Twenty a year of this passive link go into the lifts of small indoor robots, two to each. It joins two pivots 75 mm apart and swings through 74 degrees. At each end it runs on a brass journal 4.94 mm in diameter, with 4.8 mm between the shoulder and the retaining screw. When the lift is down, another link with 14 mm wide eyes lies parallel in the same plane, its centre line 18.4 mm away to one side. The worst load comes when the robot's fork hits a wall: 143 N of compression between the pivots.

Acrylic of 4 mm leaves 0.3 mm of end play on each side of the journal, and 0.2 mm more for sheet that runs thick. The outline is laser-cut, and only the two eyes are finished, reamed to 5 mm with a 0.3 mm lead-in on both faces, since play here shows up enlarged at the fork.

Straight links 14 mm wide would pass only 4.4 mm apart when down. I bow this one 10 mm away from its neighbour, which opens the gap.

The bow costs some bending: 143 x 10 / 131 = 11 MPa, plus 143 / 56 = 2.6 MPa of direct compression, still low for acrylic. Sideways, a 14 x 4 mm strip with pinned ends buckles at about 390 N, so the wall knock leaves a factor of 2.7. The link's two ends are alike, and so are its faces, but it must be fitted with the bow pointing away from its neighbour. Turned toward it, the bow's edge would reach 17 mm across, where the neighbour's eyes begin at 11.4 mm, and the two would collide before the lift is down.

CAD program (CadQuery, mm):

```python
"""Link."""

import math

import cadquery as cq

LEAD_IN = 0.3
LINK_L, LINK_W, LINK_T, LINK_BOW = 75, 14, 4, 10
PIVOT_D = 5


def link_plan():
    """From the root at the origin to the tip on x, bowed toward +y."""
    half_angle = 2 * math.atan2(LINK_BOW, LINK_L / 2)
    dx = LINK_W / 2 * math.sin(half_angle)
    dy = LINK_W / 2 * math.cos(half_angle)
    return (
        cq.Workplane("XY")
        .moveTo(-dx, dy)
        .threePointArc((LINK_L / 2, LINK_BOW + LINK_W / 2), (LINK_L + dx, dy))
        .threePointArc((LINK_L + dy, -dx), (LINK_L - dx, -dy))
        .threePointArc((LINK_L / 2, LINK_BOW - LINK_W / 2), (dx, -dy))
        .threePointArc((-dy, -dx), (-dx, dy))
        .close()
    )


def pivot_bores(body, *places):
    """Reamed, with a lead-in on both faces."""
    return (
        body.faces(">Z")
        .workplane(origin=(0, 0, LINK_T))
        .pushPoints([(x, 0) for x in places])
        .hole(PIVOT_D)
        .edges(cq.selectors.RadiusNthSelector(0))
        .chamfer(LEAD_IN)
    )


link = link_plan().extrude(LINK_T)
result = pivot_bores(link, 0, LINK_L)
```
